One pin has to do several jobs in a snap-together toy. It joins two layers, each 7 mm thick with a 7 mm hole that widens to 9 mm for the last 2 mm at both faces. The first layer, under the pin's head, must be free to turn; the second holds the pin. Nothing may stick out behind the second layer.

In the hardest place the first layer is a drive rod that pulls sideways with up to 20 N and turns about 80 times a minute. In another, the head holds an eye on a barbed stem 4.6 mm across and 4.5 mm long. Pins may sit on neighbouring holes 14 mm apart. A child of six pushes the pin in and pulls it out by hand, many times over. Each toy takes ten, so make it for a million a year.

Springing in and out again and again, with a rod turning on it, points to acetal. At a million a year it is injection moulded, parted along its axis, with a slide for each bore.

The shank is a closed tube, 6.8 mm outside and about 4.8 mm inside, for 7.3 mm from the head. So the rod turns on a full round, with 0.3 mm of end play. Only beyond that does a slit split the tube into two short prongs. Their 7.6 mm bead catches behind the second hole's narrow part, and pads 7.08 mm across press in the hole to keep the pin from turning. The tip ends 14 mm from the head, so it never stands out behind the second layer.

The head is 7.4 mm high: two hexagonal flanges, 12 mm across flats, with a narrower neck for fingernails. Its 4.6 mm bore is 6.2 mm deep, enough for the eye's stem. I estimate 60 N to pull the pin out, to be tested.

The part in OpenSCAD (millimetres):

```openscad
// Hex pin. Joins two layers: the first can turn on its shank, and short prongs catch in the second. The head stands on z = 0.

$fn = 96;
eps = 0.01;

PITCH = 14;
THICK = PITCH / 2;
DRAFT = 1;
PEG_D = 6.8;  // hollow, so that a peg goes in with about 30 N and comes out with about 60 N
PEG_BORE = 5;
PEG_L = 6.8;
BEAD_D = 7.6;
BEAD_W = 3.6;  // the bead stands only where the prongs can give
FIXED_BEAD = 4.85;  // a fixed peg's bead bears on the catch
PAD_D = 7.08;  // pads behind a fixed peg's bead press in the hole's land
PAD_W = 5;
PAD_L = 1.4;
SLIT = 2.4;
PRONG = 4.75;  // from the slit's root to the bead
HEX_AF = 12;
NECK_AF = 8.4;
FLANGE = 1.7;
PIN_HEAD = 7.4;
ROD_PLAY = 0.3;
SHANK = THICK + ROD_PLAY;  // a long pin is a closed tube through its first layer
PIN_BORE = 4.6;
PIN_FLOOR = 1.2;
BOX_DRAFT = 0.6;
BOX_SLOPE = tan(BOX_DRAFT);
CHAMFER = 0.25;

// The core of a peg along +z, from its floor to well past its tip.
module peg_bore(tip, floor = 0) {
    turned([for (z = [floor, tip + PITCH]) [PEG_BORE / 2 + (z - tip) * BOX_SLOPE, z]]);
}

// The slit between the prongs, from its round root up. It widens from the middle to both sides.
module slit(root) {
    for (side = [0, 1])
        mirror([0, side, 0])
            hull()
                for (z = [root + SLIT / 2, root + 2 * PITCH - SLIT / 2])
                    translate([0, 0, z])
                        rotate([90, 0, 0])
                            cylinder(h = PEG_D, r1 = SLIT / 2, r2 = SLIT / 2 + PEG_D * tan(DRAFT));
}

// A hollow peg along +z, on a closed shank of that length. Its slit runs through along y.
module peg(shank = 0) {
    r = PEG_D / 2;
    tip = min(shank + PEG_L, 2 * THICK);
    bead = shank + FIXED_BEAD;
    difference() {
        union() {
            intersection() {
                turned([[r, bead], [BEAD_D / 2, bead + 0.5], [BEAD_D / 2, bead + 0.6], [r, tip - 0.2]]);
                cube([PITCH, BEAD_W, 4 * THICK], center = true);
            }
            intersection() {
                turned([[r, bead - PAD_L - 0.8], [PAD_D / 2, bead - PAD_L], [PAD_D / 2, bead + 0.6], [r, bead + 1.2]]);
                cube([PITCH, PAD_W, 4 * THICK], center = true);
            }
            turned([[r, -0.5], [r, tip - 0.2], [r - 0.2, tip]]);
        }
        slit(bead - PRONG);
        peg_bore(tip);
    }
}

// A hexagonal prism from z = 0 up, with a corner on +x.
module hexagon(af, height) {
    cylinder(h = height, r = af / 2 / cos(30), $fn = 6);
}

// The grip of every pin, from z = 0 up: two hexagon flanges and a neck for the fingernails.
module spool(height) {
    for (z = [0, height - FLANGE])
        translate([0, 0, z])
            hull() {
                hexagon(HEX_AF - 2 * CHAMFER, FLANGE);
                translate([0, 0, CHAMFER])
                    hexagon(HEX_AF, FLANGE - 2 * CHAMFER);
            }
    hexagon(NECK_AF, height);
}

// The cored bore in a pin's head, with its lead-in.
module pin_bore(top, depth) {
    r = PIN_BORE / 2;
    turned([[r - 0.01 * depth, top - depth], [r, top - 0.3], [r + 0.3, top], [r + 0.3, top + eps]]);
}

// A body of revolution about z from [r, z] corners that start and end next to the axis.
module turned(profile) {
    rotate_extrude()
        polygon([[0, profile[0][1]], each profile, [0, profile[len(profile) - 1][1]]]);
}

difference() {
    union() {
        spool(PIN_HEAD);
        rotate([180, 0, 0])
            peg(SHANK);
    }
    pin_bore(PIN_HEAD, PIN_HEAD - PIN_FLOOR);
}
```
